Please design the link between hip and ankle of a 400 g biped robot. The two servo shafts are parallel and 38 mm apart, and the link hangs on their horns with no other bearing.

The nylon cross horns are used as bought. Each has a 7.9 mm hub, 3.6 mm long, and four arms 3 mm thick and 4.6 mm wide. The arms reach 12.8 mm from the axis, with a 1.7 mm hole at 10.5 mm. The horn may sit at any angle. The hub must reach 2.4 mm past the link, towards the servo, to catch the spline and carry a thrust ring 16 mm across. From the link's inner face to the servo's cover there is 2.9 mm.

Each servo stalls at 0.35 N·m. The robot falls off tables, and pupils bolt on their own parts with pairs of M3 screws 10 mm apart. Build quantity is 1,000 a year.

Channel suits a link that is twisted and knocked: its flanges stiffen it and shield most of each horn. I use 6063-T6 stock, 22.2 × 12.7 × 1.2 mm, sawn to 56 mm, drilled and anodised.

The 1.2 mm web lets 2.4 mm of the 3.6 mm hub through, as asked. An 8 mm hole at each end centres the hub. With its arms at 45° the horn spans 19.4 mm and fits the 19.8 mm inside; square to the channel it would span 25.6 mm.

Two 2.3 mm holes per horn pass tapping screws into the arms that point to the middle. The outer pair would leave only 0.4 mm of metal at the web's end. At stall each screw carries 0.35 / (2 × 0.0105) = 17 N.

Each flange has two 4 mm holes 10 mm apart for pupils' M3 screws, and two 2 mm pilot holes 22 mm apart. The flange ends are cut at 45°, which takes off their square corners. The web has a 13 mm hole in the middle.

The part in OpenSCAD (millimetres):

```openscad
// Leg. At each end a horn's hub centres it, and two screws through the web into the horn's arms turn it.

$fn = 96;

IN = 25.4;
CHANNEL_W = 7 / 8 * IN;  // stock channel
CHANNEL_H = 1 / 2 * IN;
WALL = 1.2;
WEB_HOLE_D = 13;
WEB_HOLE_PITCH = 19;
LEG_L = 56;
AXIS_PITCH = 2 * WEB_HOLE_PITCH;  // hip to ankle
TAB_HOLE_PITCH = 10;  // standard servo tab
TAB_HOLE_OUT = 4;
BOLT_HOLE_D = 4;
BOLT_HOLE_UP = CHANNEL_H - TAB_HOLE_OUT;  // as far in from the flanges' edges as a servo tab's holes are from its case
PILOT_HOLE_D = 2;
PILOT_HOLE_UP = 9.7;
PILOT_HOLE_PITCH = 22;
HUB_HOLE_D = 8;
CLAMP_HOLE_D = 2.3;
HORN_ARM_R = 10.5;
HORN_ARM_ANGLE = 45;
LEAD_IN = 0.3;
eps = 0.01;

// Evenly spaced places about 0.
function row(count, pitch) = [for (i = [0 : count - 1]) (i - (count - 1) / 2) * pitch];

FLANGE_HOLES = [
    for (x = row(2, TAB_HOLE_PITCH)) [x, BOLT_HOLE_UP, BOLT_HOLE_D],
    for (x = row(2, PILOT_HOLE_PITCH)) [x, PILOT_HOLE_UP, PILOT_HOLE_D]
];
HORN_TIP = HORN_ARM_R * [cos(HORN_ARM_ANGLE), sin(HORN_ARM_ANGLE)];
CLAMP_HOLES = [for (x = row(2, AXIS_PITCH - 2 * HORN_TIP.x), y = row(2, 2 * HORN_TIP.y)) [x, y]];
HORN_HOLES = [
    for (x = row(2, AXIS_PITCH)) [x, 0, HUB_HOLE_D],
    for (p = CLAMP_HOLES) [p.x, p.y, CLAMP_HOLE_D]
];

// A length of the channel along x, its back on z = 0, its flanges cut back at 45 degrees.
module channel(length, flange_holes = []) {
    end = length / 2;
    tip = length / 2 - (CHANNEL_H - WALL);
    difference() {
        rotate([90, 0, 0])
            linear_extrude(CHANNEL_W, center = true)
                difference() {
                    polygon([[-end, 0], [end, 0], [end, WALL], [tip, CHANNEL_H], [-tip, CHANNEL_H], [-end, WALL]]);
                    for (h = flange_holes)
                        translate([h[0], h[1]])
                            circle(d = h[2]);
                }
        translate([-end - eps, -CHANNEL_W / 2 + WALL, WALL])
            cube([length + 2 * eps, CHANNEL_W - 2 * WALL, CHANNEL_H]);
        web_hole();
    }
}

// The large hole in the web, chamfered at the channel's back.
module web_hole() {
    translate([0, 0, -eps]) {
        cylinder(d = WEB_HOLE_D, h = WALL + 2 * eps);
        cylinder(r1 = WEB_HOLE_D / 2 + LEAD_IN + eps, r2 = WEB_HOLE_D / 2, h = LEAD_IN + eps);
    }
}

difference() {
    channel(LEG_L, FLANGE_HOLES);
    for (h = HORN_HOLES)
        translate([h[0], h[1], -eps])
            cylinder(d = h[2], h = WALL + 2 * eps);
}
```
